Each of these jaws swings from lying flat, pointing outward, to upright and 2° beyond. A piston moving straight down drives it. Positions count from its pivot, a 3 mm hardened pin.

A roller, 5 mm across and 6 mm long, travels on a vertical line 6 mm inward of the pivot, from 5.6 mm above it to 10.4 mm below. It presses down with 54 N at 6 bar and 73 N at 8 bar. We want 1.8 N m when the jaw is upright, and it must not lock there when air fails.

The jaw runs in a slot 4.7 mm wide. The opposite jaw mirrors it about a plane 16 mm inward, and the floor is 14.5 mm below the pivot, but only 5.2 mm below it from 3 mm outward. The roller's carrier straddles the jaw. Its foot moves with the roller and begins 13.5 mm inward of the pivot, with its top 4.3 mm below the roller's axis. Overhead, a fixed bridge begins 8 mm inward, 11.8 mm above the pivot. The customer's finger needs two M3 screws 12 mm apart and a 3 mm dowel midway, 23 mm from the pivot. 1,200 a year, greased, two-shift duty.

A plain lever can't give 1.8 N m from 54 N in this room, so the roller works a slanted slot whose leverage rises toward upright. The slot is straight and passes 4.5 mm from the pivot. With the jaw upright it stands 10° off the roller's path: 54 / cos 80° = 311 N at 9.0 mm gives 2.8 N m before friction. The 10° is meant to let the jaw come free without air; a test must confirm both.

The jaw is flat, so it is laser cut from 420 stainless, hardened and ground to 4.5 mm. The slot, 5.05 mm wide, is ground all round. At mid swing the roller comes within 0.4 mm of its closed end, where a rough edge could wedge it.

The prong below the slot takes the grip and grows from 2.5 mm at its tip to 5 mm at its root. At the worst point, 8 bar and 2° past upright, it sees 525 x 7.5 / 19.4 = about 200 MPa.

The blade is 9.5 mm wide and ends 32.5 mm from the pivot. Its finger holes are countersunk on both faces.

The part in CadQuery (millimetres):

```python
"""Radial jaw."""

import math
import cadquery as cq

LEAD = 0.3  # lead-in chamfer
RUNNING_FIT = 0.04
M3_CLEAR = 3.4
PIN_D = 3
JAW_T, BLADE_W, JAW_L, HUB_R, JAW_CORNER_R = 4.5, 9.5, 32.5, 4, 0.5
FINGER_AT, FINGER_PITCH, FINGER_DOWEL_D, FINGER_CSK_D = 23, 6, 3, 4.4  # two M3 screws and a dowel hold each finger
LOBE_R = 12
LOBE_BLEND_R = 2
CAM_ANGLE, CAM_OFFSET, CAM_W, CAM_START = 10, 4.5, 5.05, 3.6  # the slot, from the jaw's pivot
LOWER_PRONG_L, LOWER_PRONG_T, UPPER_PRONG_L, UPPER_PRONG_T = 12.3, 2.5, 11.5, 1.2
FINGER_HOLES = [(FINGER_AT - FINGER_PITCH, M3_CLEAR, FINGER_CSK_D), (FINGER_AT, FINGER_DOWEL_D, FINGER_DOWEL_D + 2 * LEAD),
                (FINGER_AT + FINGER_PITCH, M3_CLEAR, FINGER_CSK_D)]
RADIAL_BLADE_Y = BLADE_W / 2 - HUB_R  # the blade's outer edge runs into the hub
CAM_WAY = cq.Vector(-math.cos(math.radians(CAM_ANGLE)), math.sin(math.radians(CAM_ANGLE)))  # along the slot, toward its mouth
CAM_ACROSS = cq.Vector(CAM_WAY.y, -CAM_WAY.x)


def on_cam(along, across):
    """A point of the radial jaw, from its pivot: toward the slot's mouth, and square to that toward the lobe."""
    return CAM_WAY * along + CAM_ACROSS * across


def tangent_point(start, radius, turn):
    """Where a line from start touches a circle about the origin; turn is 1 or -1."""
    angle = math.atan2(start.y, start.x) + turn * math.acos(radius / start.Length)
    return cq.Vector(radius * math.cos(angle), radius * math.sin(angle))


def radial_jaw_blank(stock=0):
    """The pivot is the origin; x runs along the blade, y toward the other jaw. The lower prong takes the grip.
    stock is left all round the slot for grinding, since the roller comes close to its round end at mid swing."""
    inner, lower, upper = BLADE_W - HUB_R, CAM_OFFSET - CAM_W / 2 + stock, CAM_OFFSET + CAM_W / 2 - stock
    root = cq.Vector(math.sqrt(LOBE_R**2 - inner**2), inner)
    upper_tip = on_cam(UPPER_PRONG_L, CAM_OFFSET + CAM_W / 2 + UPPER_PRONG_T)
    lower_tip = on_cam(LOWER_PRONG_L, CAM_OFFSET - CAM_W / 2 - LOWER_PRONG_T)
    crest, heel = tangent_point(upper_tip, LOBE_R, -1), tangent_point(lower_tip, HUB_R, 1)
    mouth = on_cam(UPPER_PRONG_L, upper), on_cam(LOWER_PRONG_L, lower)
    slot_upper, slot_lower = on_cam(CAM_START, upper), on_cam(CAM_START, lower)
    slot_end = on_cam(CAM_START - CAM_W / 2 + stock, CAM_OFFSET)
    hub_bottom = cq.Vector(0, -HUB_R)
    lobe_mid = (root + crest).normalized() * LOBE_R
    hub_mid = (heel + hub_bottom).normalized() * HUB_R
    corners = [upper_tip, *mouth, lower_tip, cq.Vector(JAW_L, -HUB_R), cq.Vector(JAW_L, inner)]
    return (
        cq.Workplane("XY")
        .moveTo(0, -HUB_R)
        .lineTo(JAW_L, -HUB_R)
        .lineTo(JAW_L, inner)
        .lineTo(root.x, root.y)
        .threePointArc((lobe_mid.x, lobe_mid.y), (crest.x, crest.y))
        .lineTo(upper_tip.x, upper_tip.y)
        .lineTo(mouth[0].x, mouth[0].y)
        .lineTo(slot_upper.x, slot_upper.y)
        .threePointArc((slot_end.x, slot_end.y), (slot_lower.x, slot_lower.y))
        .lineTo(mouth[1].x, mouth[1].y)
        .lineTo(lower_tip.x, lower_tip.y)
        .lineTo(heel.x, heel.y)
        .threePointArc((hub_mid.x, hub_mid.y), (0, -HUB_R))
        .close()
        .extrude(JAW_T / 2, both=True)
        .edges("|Z")
        .filter(lambda e: (e.Center() - root).Length < 0.01)
        .fillet(LOBE_BLEND_R)
        .edges("|Z")
        .filter(lambda e: any((e.Center() - corner).Length < 0.01 for corner in corners))
        .fillet(JAW_CORNER_R)
    )


blade_y = RADIAL_BLADE_Y
pins = [(0, 0)]

running = PIN_D + RUNNING_FIT
holes = [(x, blade_y, d, mouth) for x, d, mouth in FINGER_HOLES] + [(x, y, running, running + 2 * LEAD) for x, y in pins]
piece = radial_jaw_blank()
for x, y, d, mouth in holes:
    for side in (">Z", "<Z"):
        piece = piece.faces(side).workplane(origin=(x, y, 0)).cskHole(d, mouth, 90)

result = piece
```
